- Job: one of two bed rails under the sliding carriage of a forging manipulator. It lies on grout and carries a ground guide strip.
- Datum: front end and underside of the rail.
- Guide strip: 170 wide, seated at height 149.8, outer edges flush. Fifteen M16 screws start at 165, pitch 300; four 12 mm dowels at 315, 1515, 3015 and 4215; all lie 70 from the outer edge. Hooks on the carriage reach 25 mm under the strip's inner edge.
- Cross members, 60 thick, meet the inner side. M20 x 180 screws at height 30 come from outside, at 300, 420, 1200, 1320, 2120, 2220, 2440, 2540, 3500, 3620, 4350 and 4470.
- Buffer post on the rear end: four M16, 35 either side of the middle, at heights 45 and 115.
- Limit switches: M6 pairs, 24 apart, at 160 and 4340, height 130.
- Welded to the outer side of one of the two rails, once it stands in the bed: an energy chain's bracket from 3305 to 3335, up to height 90, and four stays, 30 thick, at 2385, 3085, 3555 and 4255, up to height 50.
- The carriage sweeps from 40 to 4470. Load: up to 56 kN on a 560 mm long pad.
- Scale and oil about. 12 a year.

The rail has to be straight and give the strip a true seat; strength hardly matters, since grout supports it all along. I saw it from oversize S355 bar, have it stress-relieved, so that it stays straight after grinding, and mill it all round to 140 x 150, straight within 0.1 mm. Rolled bar can bow by several millimetres over this length, and grinding takes off only 0.2. Then I grind only the top, to 149.8 mm.

It is 140 wide. With the outer edges flush, the 170 mm strip then overhangs 30 mm inward, and the 25 mm hooks pass with 5 to spare. A length of 4,530 covers the carriage's sweep with 40 mm to spare at the front and 60 at the rear.

The cross screws pass through 22 mm holes, which leaves 40 mm of each M20 x 180 for the cross member. Strip screws get M16 threads 36 deep. Switch threads are drilled in both sides, so one rail serves left or right. All these holes come from a jig. The dowel holes come last, reamed through strip and rail together once the strip is aligned. The chain's bracket and stays are welded on before that, and the seat is checked for straightness after them, since welds can pull the rail. If they have, I bring the seat straight again with the bed's levelling screws, before the grout is poured.

CAD program (build123d, mm):

```python
"""Rail."""

from build123d import *

CLEAR = {6: 6.6, 8: 9, 10: 11, 12: 13.5, 16: 17.5, 20: 22}
GROUND = 0.2


def grid(xs, ys):
    return [(x, y) for x in xs for y in ys]


def both(*sizes):
    return [side * size for size in sizes for side in (-1, 1)]


RAIL_W = 140
RAIL_H = 150 - GROUND
RAIL_L = 4530
RAIL_Y = -260
STRIP_HOLES, STRIP_DOWELS, STRIP_DOWEL = [165 + 300 * k for k in range(15)], (315, 1515, 3015, 4215), 12
TIE_T = 60
TIE_Y = (100, 1000, 3300, 4150)
TIE_ROWS = both(60)
SOLE_Y = 2070
SOLE_ROWS = both(210, 110)
POST_Z = 20
POST_HOLES = grid(both(35), (25, 95))
SWITCH_Y, SWITCH_Z, SWITCH_HOLES = (-100, 4080), 130, grid(both(12), (0,))


def top(z):
    return Plane.XY.offset(z)


def facing(origin, normal, x_dir):
    return Plane(origin, x_dir=x_dir, z_dir=normal)


def drilled(planes, points, d, depth):
    """Plain or tapped holes; a thread is drawn at its major diameter."""
    with Locations(*(planes if isinstance(planes, list) else [planes])), Locations(*points):
        Hole(d / 2, depth)


RAIL_SCREWS = [y + row for y in TIE_Y for row in TIE_ROWS] + [SOLE_Y + row for row in SOLE_ROWS]

with BuildPart() as rail:
    Box(RAIL_W, RAIL_L, RAIL_H, align=(Align.CENTER, Align.MIN, Align.MIN))
    drilled(top(RAIL_H), grid((0,), STRIP_HOLES), 16, 36)
    drilled(top(RAIL_H), grid((0,), STRIP_DOWELS), STRIP_DOWEL, 28)
    drilled(Plane.YZ, [(y - RAIL_Y, TIE_T / 2) for y in RAIL_SCREWS], CLEAR[20], RAIL_W)
    drilled(facing((0, RAIL_L, POST_Z), (0, 1, 0), (-1, 0, 0)), POST_HOLES, 16, 34)
    for y in SWITCH_Y:
        drilled([facing((side * RAIL_W / 2, y - RAIL_Y, SWITCH_Z), (side, 0, 0), (0, 1, 0)) for side in (-1, 1)], SWITCH_HOLES, 6, 16)

result = rail.part
```
